A tilting camera pod hangs between two round supports under a toy drone's nose. The rear half of each belongs to a fixed cradle; you design the removable front half on the drone's left.

Measure from the tilt axis and the drone's centre plane. The halves meet in the upright plane through the axis.

- Pod: side face at 11.3 mm from centre; its 6 mm trunnion ends at 13 mm.
- Cradle half: 15.2 mm across, from 11.7 to 18 mm. Its pilot for a 1.4 mm tapping screw is at 14.4 mm, 4.8 mm above the axis, and runs fore and aft.
- Cradle fork: reaches 1.6 mm ahead of the joint, between 13.4 and 16 mm, 2.3 mm above and below the axis.
- End cap: glued to the cradle half only, at 18 mm; its spigot is 13.1 mm across and 0.9 mm long.

The pod weighs 4 g and turns 90°. Outdoors; 200,000 a year.

The pod is laid into the cradle and then shut in, so this half must complete a bearing and come on from the front with one screw. The load is a few grams, so ABS running on the trunnion is enough, and moulding gives the half drum in one shot.

It continues the cradle's 15.2 mm round with a 1 mm wall. The inner web, also 1 mm, has a half bore of 3.1 mm radius, which leaves 0.1 mm round the trunnion. The web starts 0.4 mm from the pod's side.

The drum is hollow and open outward, which clears the fork and leaves a 13.2 mm mouth for the cap's spigot. A boss of 2.45 mm radius carries the screw. It stops short of the spigot and passes just above the fork. The screw's head sinks to a seat 1.5 mm from the joint. Faces lean 0.6° away from the joint, so the part leaves the tool forward.

The part in build123d (millimetres):

```python
"""Left cheek: the front half of the left support. Nose toward -y, the drone's left toward +x; x = 0 is the centre plane, and the tilt axis runs along x at y = TILT_Y, z = TILT_Z."""

import math
from build123d import *

WALL = 1.0
THIN = 1.0
DRAFT = 1.0
LEAST_DRAFT = 0.6
PLAY = 0.1
CLEAR_R = 0.8
HEAD_R = 1.55
BOSS_R = 1.7
TILT_Y = -52.5
TILT_Z = 17.1
TRUNNION_R, TRUNNION_END = 3, 13
CHEEK_R = 7.6
CHEEK_X = 11.7
CHEEK_END = 18
CHEEK_SCREW = (14.4, TILT_Z + 4.8)
SUB = Mode.SUBTRACT
KEEP = Mode.INTERSECT


def outline(points, r=0):
    """A closed polygon, its corners rounded by r."""
    with BuildSketch() as s:
        turning = sum(a[0] * b[1] - a[1] * b[0] for a, b in zip(points, [*points[1:], points[0]]))
        Polygon(*(points if turning > 0 else points[::-1]), align=None)
        if r:
            fillet(s.vertices(), r)
    return s.face()


def rect(x0, x1, y0, y1, r=0):
    return outline([(x0, y0), (x1, y0), (x1, y1), (x0, y1)], r)


def disc(r, at=(0, 0)):
    with BuildSketch() as s:
        with Locations(at):
            Circle(r)
    return s.face()


def lean(height, slope=DRAFT):
    return abs(height) * math.tan(math.radians(slope))


def prism(sketch, a, b, slope=0, along="z"):
    """The sketch at level a, extruded to level b and narrowing by the slope in degrees. Along y the sketch holds x and z, along x it holds y and z."""
    plane, way = {"z": (Plane.XY, 1), "y": (Plane.XZ, -1), "x": (Plane.YZ, 1)}[along]
    with BuildPart() as p:
        extrude(sketch, abs(b - a), dir=(0, 0, 1))
        if slope:
            draft(p.faces().filter_by(Plane.XY, reverse=True), Plane.XY, slope)
    solid = p.solid() if (b - a) * way > 0 else p.solid().mirror(Plane.XY)
    return solid.moved(plane.offset(a * way).location)


def pad(sketch, a, b, slope=0, along="z"):
    add(prism(sketch, a, b, slope, along))


def pocket(sketch, a, b, slope=0, along="z"):
    add(prism(sketch, a, b, slope, along), mode=SUB)


TILT_AT = (TILT_Y, TILT_Z)


def cheek_slab(way, start=CHEEK_X):
    """The width of the left cheek, drafted away from the seam."""
    return prism(rect(start, CHEEK_END, 0, 40), TILT_Y, TILT_Y + way * 12, LEAST_DRAFT, "y")


def cheek_half(way):
    """Behind (1) or ahead of (-1) the tilt axis: a half drum, open outward, with half of the trunnion's bearing."""
    with BuildPart() as p:
        pad(disc(CHEEK_R, TILT_AT), CHEEK_X - 1, CHEEK_END + 1, along="x")
        add(cheek_slab(way), mode=KEEP)
        add(prism(disc(CHEEK_R - THIN, TILT_AT), CHEEK_X, 22, along="x") & prism(rect(CHEEK_X + WALL, 24, 0, 40), TILT_Y, TILT_Y + way * 12, LEAST_DRAFT, "y"), mode=SUB)
        add(prism(disc(BOSS_R + (0.2 if way > 0 else 0.75), CHEEK_SCREW), TILT_Y + way * 8, TILT_Y, LEAST_DRAFT, "y") & prism(disc(CHEEK_R - 0.3, TILT_AT), CHEEK_X + 0.4, 20, along="x"))
        pocket(disc(TRUNNION_R + PLAY, TILT_AT), CHEEK_X - 1, TRUNNION_END + 0.2, along="x")
    return p.solid()


with BuildPart() as p:
    add(cheek_half(-1))
    pocket(disc(CLEAR_R, CHEEK_SCREW), TILT_Y, TILT_Y - 9, along="y")
    pocket(disc(HEAD_R - 0.1 + lean(7.5), CHEEK_SCREW), TILT_Y - 9, TILT_Y - 1.5, DRAFT, "y")

result = p.part
```
